Stones and grass must be kept off a motor lead that climbs the outside of a mower's rear fork leg. The lead lies in an open pocket of the leg. You close it.

Take the wheel axle's centre on the leg's outer face as datum, z up:

- The leg runs from z = -9.5 to 64. It is 24 mm wide up to z = 17, widens to 36 mm at z = 42 and stays so. Its outer corners have a 4.5 mm radius. Draft of 1 degree leaves each edge 0.23 mm further in at the outer face. The pocket's mouth begins 3 mm inside the stated outline.
- Two M3 threads are at z = 53, 11 mm to either side.
- The lead is 3.4 mm thick and rises on the centre line from z = 0 to 49. It stands 0.4 mm proud of the leg's face and must not be pinched.

Twigs may pull at the lower end with 10 N. The lead has its own seals, so water may enter and must only not harm the part. One per mower, 100,000 a year.

The lead stands proud of the leg, so a flat plate would pinch it. The cover is a 2 mm plate with a raised channel over the lead, 7 mm wide and 2.2 mm deep inside, from z = -3 to 49. That leaves 1.8 mm over the lead. The channel also acts as a stiffening rib down the length of the plate.

The only threads are at the top, so a twig at the foot bends the plate just below them. Ten newtons at 61 mm give 610 N mm. Across the screw holes the flat section is about 27 x 2 mm, which makes 34 MPa. PA6-GF30 carries that also when damp.

The edge is drawn 1.2 mm inside the leg's outline, of which the leg's draft takes 0.23 mm at the outer face. The screws also have 0.15 mm of play to each side in their 3.3 mm holes and sit only 22 mm apart, so the cover can tilt by 0.15 / 11. That swings its foot, 61.3 mm below, 0.84 mm sideways. The edge has 0.97 mm for the swing, and the cover still laps the pocket's rim by 0.96 mm at worst. An edge only 0.2 mm inside the outline would overhang by 0.03 mm even when the cover sits straight, and by 0.88 mm at the foot when it tilts, and grass could catch there. The channel's flanks slope by 20 degrees, which sheds grass and lets the part leave a plain two-part tool in one straight pull.

CAD program (CadQuery, mm):

```python
"""Leg cover. x points outward from the leg, z up. The origin is on the ground under the middle of the wheel, so the brief's datum lies at x = 54, z = 43."""

import math
import cadquery as cq

REAR_R = 43
SMALL = (2.9, 2.3, 3.3, 6)
LEG_OUT = 54
LEG_FOOT = 12
LEG_TOP = 18
CROWN_Z = 107
CROWN_HEM = 89
LEG_COVER_SCREWS = [(-11, 96), (11, 96)]


def plate(width, length, radius):
    """A rounded rectangle."""
    return cq.Sketch().rect(width, length).vertices().fillet(radius)


def both(half):
    """The corners of a symmetric outline, from those of its right half."""
    return [*half, *((-x, y) for x, y in half[::-1])]


def prism(start, end, height, origin):
    """A solid that narrows from one outline to another, drawn outward from the leg."""
    return (
        cq.Workplane("YZ", origin=origin)
        .placeSketch(start, end.moved(cq.Location(cq.Vector(0, 0, height))))
        .loft()
    )


def leg_outline(wall):
    foot = REAR_R - 9.5
    points = both([
        (LEG_FOOT - wall, foot + wall),
        (LEG_FOOT - wall, 60),
        (LEG_TOP - wall, CROWN_HEM - 4),
        (LEG_TOP - wall, CROWN_Z - wall),
    ])
    return cq.Sketch().polygon([*points, points[0]]).vertices("<Y or >Y").fillet(4.5 - wall)


def channel(wall):
    width, length, radius, height = 7 + 2 * wall, 52 + 2 * wall, 3 + wall, 2.2 + wall
    inset = height * math.tan(math.radians(20))
    return prism(
        plate(width, length, radius),
        plate(width - 2 * inset, length - 2 * inset, radius - inset),
        height,
        (LEG_OUT, 0, 66),
    )


# the leg's draft and the cover's tilt on its screws take 1.07 of the 1.2
cover = prism(
    leg_outline(1.2),
    leg_outline(1.2 + 2 * math.tan(math.radians(2))),
    2,
    (LEG_OUT, 0, 0),
)
screw_holes = (
    cq.Workplane("YZ")
    .workplane(offset=LEG_OUT - 1)
    .pushPoints(LEG_COVER_SCREWS)
    .circle(SMALL[2] / 2)
    .extrude(4)
)

result = cover.union(channel(2)).cut(channel(0)).cut(screw_holes)
```
